A robot's elbow wears a cloth hood that ends in a flat, round opening about 150 mm across. Beyond it the forearm turns by 180° each way in a cloth sleeve of its own, about 118 mm across and lightly creased. The sleeve begins 4 mm past the hood's end, on the same axis. This part is fixed to the hood and has to cover the gap between the two while the sleeve turns freely. Wet rock wool and cement slurry drift onto it from all sides, and the arm works in every attitude. Ten a year are enough.

Sewing hood and sleeve together would wind the cloth up, so the cuff is sewn to the hood only and laps over the sleeve.

It starts as a flat rim of 79 mm outer radius, wide enough to cover the hood's edge and give the seam some cloth. From there a cone runs forward 34 mm, from 71 to 68 mm outer radius. Allowing for the 4 mm gap, it laps the sleeve by 30 mm.

At the mouth the inner radius is 67 mm against roughly 59 for the sleeve. The 8 mm between them shrinks where the sleeve creases, but it can still turn. The narrowing mouth leaves spray a smaller gap than a straight tube would.

It doesn't close that gap, though. When the forearm points up, a bare mouth is an open cup, and wet wool and slurry that fall in run past the sleeve's end into the hood. So a soft lip is sewn round the mouth: two rings of silicone-coated cloth, 0.25 mm thick, that are cut to stand 15 mm inward, each slit every 10 mm into flaps, with the flaps of one over the slits of the other. They reach the sleeve even at a sunk crease, where the gap is about 12 mm, and only brush it as it turns. Set leaning forward, they shed what falls on them when the forearm points up. Pile would soak up the slurry and set hard against the sleeve; from silicone it peels off.

Coated fabric, 0.8 mm thick, is cut flat in two pieces: a curved strip that one seam closes into the cone, and a ring for the rim, sewn to the cone's wide end. Turned out from the cone's own edge, the rim would have to stretch by 11%. The model shows cone, rim and lip as one piece, with the flaps as a smooth sleeve holds them: 8 mm inward and 13 mm forward of the mouth. A raised crease folds them flatter as it passes.

CAD program (CadQuery, mm):

```python
"""Forearm cuff."""

import cadquery as cq

CLOTH = 0.8
FOREARM_CUFF = (79, 71, 68, 34)
LIP, FLAPS = (8, 12.7, 0.3), 42  # inward, forward, which makes 15 along the slope; level thickness of cloth of 0.25


def turned(profile):
    """A profile of (radius, z) revolved about the z axis."""
    return cq.Workplane("XZ").polyline(profile).close().revolve(360, (0, 0, 0), (0, 1, 0))


def make_lip_ring(r, turn):
    """One ring of the lip, slit into flaps; drawn as it leans on a smooth sleeve."""
    (inward, forward, thick), z = LIP, FOREARM_CUFF[3]
    ring = turned([(r, z), (r + thick, z), (r + thick - inward, z + forward), (r - inward, z + forward)])
    slits = (
        cq.Workplane("XY", origin=(0, 0, z + 1))
        .polarArray(r - inward / 2, 360 * turn / FLAPS, 360, FLAPS)
        .rect(2 * inward, 0.5)
        .extrude(forward)
    )
    return ring.cut(slits)


def make_forearm_cuff():
    """It laps over the forearm's sleeve, which turns inside it."""
    rim, root, mouth, length = FOREARM_CUFF
    cuff = turned([(root - CLOTH, 0), (rim, 0), (rim, CLOTH), (root, CLOTH), (mouth, length), (mouth - CLOTH, length)])
    for r, turn in ((mouth - CLOTH, 0.25), (mouth - LIP[2], 0.75)):  # half a flap apart, so that each ring covers the other's slits
        cuff = cuff.union(make_lip_ring(r, turn))
    return cuff


result = make_forearm_cuff()
```
